Guards a single-board computer at the front of an outdoor robot against knocks, while its fan must breathe. Dry weather; 20 a year.

Datum: middle of the board's top face, x forward, z up.
- Board: 79 long (x), 100 wide (y), with holes for M3 at (±29, ±43). Screws come from below and stand 4.4 mm above the board.
- Heat sink with a 40 mm fan on top, 26 high, centred at x 12.
- Sockets along the rear edge, up to 15 high, between y −34 and 33, with leads plugged in from behind.
- A camera looks forward from x −10, z 66. Its view down to 30° below level must stay free.
- The camera's underside is at z 54; board and hood slide out forward beneath it together.

The camera's view sets the height. At the hood's front edge, x 42, a line falling 30° from the lens is at 36 mm, so the hood ends at 34.4. Its roof leaves 6 mm over the fan for air to get in.

Air and leads also need the sides open. Both ends have a window 77 x 31 mm, which passes the rear plugs and lets warm air out, and both flanks have a smaller one. What remains is a roof on four corners, with 2.4 mm walls.

Each corner holds an 8 mm post over a board hole, with a heat-set M3 insert at its foot. The screws from below clamp hood and board together, so one set of four frees both. The end windows stop just short of these posts.

It is sintered in PA12, since 20 a year don't justify a mould.

CAD program (CadQuery, mm):

```python
"""Computer hood."""

import cadquery as cq

WALL = 2.4  # printed walls
PCB_T = 1.6
CAGE_L = 84
HOOD_W = 96
HOOD_TOP = 150
COMPUTER_Z = 114
COMPUTER_HOLES = (58, 86)
HOOD_H, HOOD_R, HOOD_SHOULDER = HOOD_TOP - COMPUTER_Z - PCB_T, 4, 7
HOOD_SIDE_WINDOW = [(-24, 0), (20, 0), (20, 19), (-2, 28), (-21, 28), (-24, 25)]
HOOD_END_WINDOW = (77, 31)
BOSS_D = 8
INSERT_D, INSERT_L = {3: 4, 4: 5}, {3: 5, 4: 6}  # heat-set inserts by thread


def grid(pitch, x=0, y=0):
    """The four corners of a hole pattern about (x, y)."""
    return [(x + i * pitch[0] / 2, y + j * pitch[1] / 2) for i in (-1, 1) for j in (-1, 1)]


def arched_box(length, width, height, radius):
    """A box standing on XY, its two long top edges rounded."""
    return (
        cq.Workplane("XY")
        .box(length, width, height, centered=(True, True, False))
        .edges("|X and >Z")
        .fillet(radius)
    )


hood = arched_box(CAGE_L, HOOD_W, HOOD_H, HOOD_SHOULDER).cut(
    arched_box(CAGE_L - 2 * WALL, HOOD_W - 2 * WALL, HOOD_H - WALL, HOOD_SHOULDER - WALL)
)

bosses = (
    cq.Workplane("XY")
    .pushPoints(grid(COMPUTER_HOLES))
    .circle(BOSS_D / 2)
    .extrude(HOOD_H - HOOD_SHOULDER / 2 - 0.5)
)
inserts = (
    cq.Workplane("XY")
    .pushPoints(grid(COMPUTER_HOLES))
    .circle(INSERT_D[3] / 2)
    .extrude(INSERT_L[3] + 2)
)
hood = hood.union(bosses).cut(inserts)

side_window = cq.Workplane("XZ").polyline(HOOD_SIDE_WINDOW).close().extrude(HOOD_W, both=True)
end_window = arched_box(2 * CAGE_L, *HOOD_END_WINDOW, HOOD_R)

result = hood.cut(side_window).cut(end_window)
```
